A pipetting robot needs a holder for its reagent tubes: eight of 1.5 mL and eight of 2 mL, both 10.8 mm across, and sixteen of 0.2 mL, 6 mm across. The 1.5 mL tubes have a pointed end, and the tip must find the bottom of it.

Take the middle of the holder's place on the deck as datum, x to the front and y to the right. Two 4 mm pins stand 5 mm out of the deck, at (-77.5, 0) and (77.5, 6). The pipette reaches x = ±75 and down to y = -27. A fixed bar stands 84 mm behind the middle, and neighbours leave y from -50 to +31.5.

Users lift the holder out to clean it with ethanol or to chill it, and must not be able to put it back the wrong way round. 300 a year.

Chilling and cleaning point to a solid metal block: aluminium, milled and anodised, 167 x 58 x 25 mm. The tubes stand in three rows. Both rows of large tubes have a pitch of 18 mm, which leaves 7 mm between the 11 mm holes. The 0.2 mL tubes stand at 9 mm in 6.2 mm holes. The outermost wells lie at x = ±67.5 and y = -20, inside the pipette's reach.

A pointed tube can lean in a plain hole. Its well therefore narrows at 17 mm depth to a 5.5 mm seat, which centres the point; 3 mm of floor remains. The 2 mL wells are plain, 20 mm deep. Every well has a 0.4 mm chamfer to guide the tube in.

Two holes from below, 4.2 mm across and 6 mm deep, drop over the pins with 0.1 mm of play a side. They follow the offset pin. A block turned round would meet both pins only 6 mm further to the right, where its side would reach y = +35. That is 3.5 mm into the neighbour, so it does not go down.

The part in FreeCAD (millimetres):

```python
"""Reagent block."""

import FreeCAD as App
import Part
from FreeCAD import Vector

DOWN = Vector(0, 0, -1)
UP = Vector(0, 0, 1)


def row(middle, pitch, count):
    return [middle + (k - (count - 1) / 2) * pitch for k in range(count)]


LEAD_IN = 0.4
PLAY = 0.1
DECK_Z = 90
DECK = (85, DECK_Z)
BLOCK_W = 58
BLOCK_H = 25
REAGENT_L = 167
WELL_PITCH = 9
CONE_ROW = 19
TUBE_ROW = -0.5
STRIP_ROW = -20
TUBE_HOLE = (11, 20)
STRIP_HOLE = (6.2, 14)
CONE_SEAT = (5.5, 17, 22)  # centres the point of a 1.5 mL tube: diameter, from and to what depth
BLOCK_PIN, BLOCK_PIN_IN, BLOCK_PIN_ASIDE = (4, 10), 6, 6  # a block lifts off two pins; the front one stands aside, so a block turned round strikes its neighbour


def block_pins(length):
    return list(zip(row(0, length - 2 * BLOCK_PIN_IN, 2), (0, BLOCK_PIN_ASIDE)))


def seats(places, d, depth, into=DOWN):
    """Fitting holes with a lead-in."""
    drills = []
    for at in places:
        lead_in = Part.makeCone(d / 2 + LEAD_IN, d / 2, LEAD_IN, at, into)
        hole = Part.makeCylinder(d / 2, depth - LEAD_IN, at + into * LEAD_IN, into)
        drills.append(lead_in.fuse(hole))
    return drills


def tube_block(length):
    body = Part.makeBox(length, BLOCK_W, BLOCK_H, Vector(-length / 2, -BLOCK_W / 2, 0))
    pins = [Vector(x, y, 0) for x, y in block_pins(length)]
    return body.cut(seats(pins, BLOCK_PIN[0] + 2 * PLAY, BLOCK_PIN[1] - (DECK[1] - DECK[0]) + 1, UP))


def cone_wells(places):
    """Wells for 1.5 mL tubes, which hold them at the wall and at the point."""
    d, (seat, start, end) = TUBE_HOLE[0], CONE_SEAT
    points = [Part.makeCylinder(seat / 2, end - start, at + DOWN * start, DOWN) for at in places]
    return [well.fuse(point) for well, point in zip(seats(places, d, start), points)]


body = tube_block(REAGENT_L)
body = body.cut(cone_wells([Vector(x, CONE_ROW, BLOCK_H) for x in row(0, 2 * WELL_PITCH, 8)]))
body = body.cut(seats([Vector(x, TUBE_ROW, BLOCK_H) for x in row(0, 2 * WELL_PITCH, 8)], *TUBE_HOLE))
body = body.cut(seats([Vector(x, STRIP_ROW, BLOCK_H) for x in row(0, WELL_PITCH, 16)], *STRIP_HOLE))

result = body
Part.show(result)
```
